- Pull for two clear doors of a lab machine, the same part on both.
- The doors are 6 mm polycarbonate, 410 mm high. On one the pull's outer edge is flush with the door's free edge, on the other it stands 10 mm in.
- A lock keeper and a switch magnet sit behind the pane, within 20 mm of that outer edge. The part should mask them from outside, whatever their height.
- Opening takes about 30 N against magnetic catches.
- Anything that stands out must survive a 100 N sideways push.
- Gloved and bare hands, daily wiping.
- 120 a year.

Masking and pulling can be one piece: a flat strip on the pane with a grip folded out of its edge. It is 1.5 mm stainless 304, laser-cut, folded and brushed, so there is no paint for hands to wear off.

The strip runs the full 410 mm and reaches 33 mm in from the outer edge. Beside the grip that covers the 20 mm of hardware, and it leaves 13 mm for fixings: three M4 studs welded to its back, 27 mm in from the outer edge, at mid-height and 187 mm above and below, with nuts behind the pane. Two more studs, 10 mm in and 12 and 32 mm below the top, hold the lock keeper. The model leaves the studs out. Above and below the grip its edge stands back 3 mm, the outer radius of the bend, so a thin line there stays unmasked, and 3 mm of the keeper shows. The strip must run out to the outer edge there too, with a narrow relief cut at each end of the bend.

The grip is 218 mm long, centred, and stands 20 mm out from the strip, enough for fingertips and thumb. A 100 N push at one spot of its rim is carried by about 40 mm of the bend, twice the grip's reach. That gives 100 x 20 / (40 x 1.5² / 6) = 133 MPa, below the 205 MPa at which 304 yields. On a rounded corner, 16.5 mm out, the push spreads to one side only, over about 20 mm of the bend: 100 x 16.5 / (20 x 1.5² / 6) = 220 MPa, so the corner can stay bent. The sheet must be 2 mm thick, which brings this down to 124 MPa. Its free corners have a 12 mm radius, and the cut edges are broken by 0.3 mm because hands close on them.

The model, in FreeCAD:

```python
"""Handle, lying on its back: y runs up the door from mid-height, z out from the pane's face, and x = 0 is the outer edge."""

import FreeCAD as App
import Part
from FreeCAD import Vector
import math

Z_SILL = 271
Z_EAVE = 683
GAP = 1
EDGE_BREAK = 0.3  # on cut edges that a hand meets, made at the bench before the sheet is folded
HANDLE_STRIP = 33
HANDLE_GRIP = (20, 218)
HANDLE_T = 1.5
Z_DOOR = (Z_SILL + GAP, Z_EAVE - GAP)
UP, LEFT, RIGHT = Vector(0, 0, 1), Vector(-1, 0, 0), Vector(1, 0, 0)


def normal(face, point):
    return face.normalAt(*face.Surface.parameter(point))


def broken_edges(sheet, way):
    """Chamfers the rim of one skin of a folded sheet: the largest face that looks this way, and all that run on from it."""
    faces = sheet.Faces
    skin, rim = [max((f for f in faces if normal(f, f.CenterOfMass).dot(way) > 0.999), key=lambda f: f.Area)], []
    for face in skin:
        for edge in face.Edges:
            other = next(f for f in faces if f is not face and any(e.isSame(edge) for e in f.Edges))
            middle = edge.valueAt((edge.FirstParameter + edge.LastParameter) / 2)
            if normal(face, middle).dot(normal(other, middle)) < 0.999:
                rim.append(edge)
            elif not any(other is f for f in skin):
                skin.append(other)
    return sheet.makeChamfer(EDGE_BREAK, rim)


(reach, length), t = HANDLE_GRIP, HANDLE_T
top = reach + t


def point(x, z):
    return Vector(x, -length / 2, z)


def bend(radius):
    """The point halfway round the bend."""
    return point(-2 * t + radius * math.sqrt(0.5), 2 * t - radius * math.sqrt(0.5))


section = Part.Wire([
    Part.makeLine(point(-3 * t, 0), point(-2 * t, 0)),
    Part.Arc(point(-2 * t, 0), bend(2 * t), point(0, 2 * t)).toShape(),
    Part.makeLine(point(0, 2 * t), point(0, top)),
    Part.makeLine(point(0, top), point(-t, top)),
    Part.makeLine(point(-t, top), point(-t, 2 * t)),
    Part.Arc(point(-t, 2 * t), bend(t), point(-2 * t, t)).toShape(),
    Part.makeLine(point(-2 * t, t), point(-3 * t, t)),
    Part.makeLine(point(-3 * t, t), point(-3 * t, 0)),
])
grip = Part.Face(section).extrude(Vector(0, length, 0))
grip = grip.makeFillet(12, [e for e in grip.Edges if e.CenterOfMass.z > top - 0.01 and e.Length < 2 * t])
grip = broken_edges(grip, LEFT)
grip = broken_edges(grip, RIGHT)

height = Z_DOOR[1] - Z_DOOR[0]
handle = Part.makeBox(HANDLE_STRIP - 2 * t, height, t, Vector(-HANDLE_STRIP, -height / 2, 0))
handle = handle.makeFillet(1, [e for e in handle.Edges if e.Length < 2 * t])
handle = broken_edges(handle, UP)
handle = handle.fuse(grip).removeSplitter()

result = handle
Part.show(result)
```
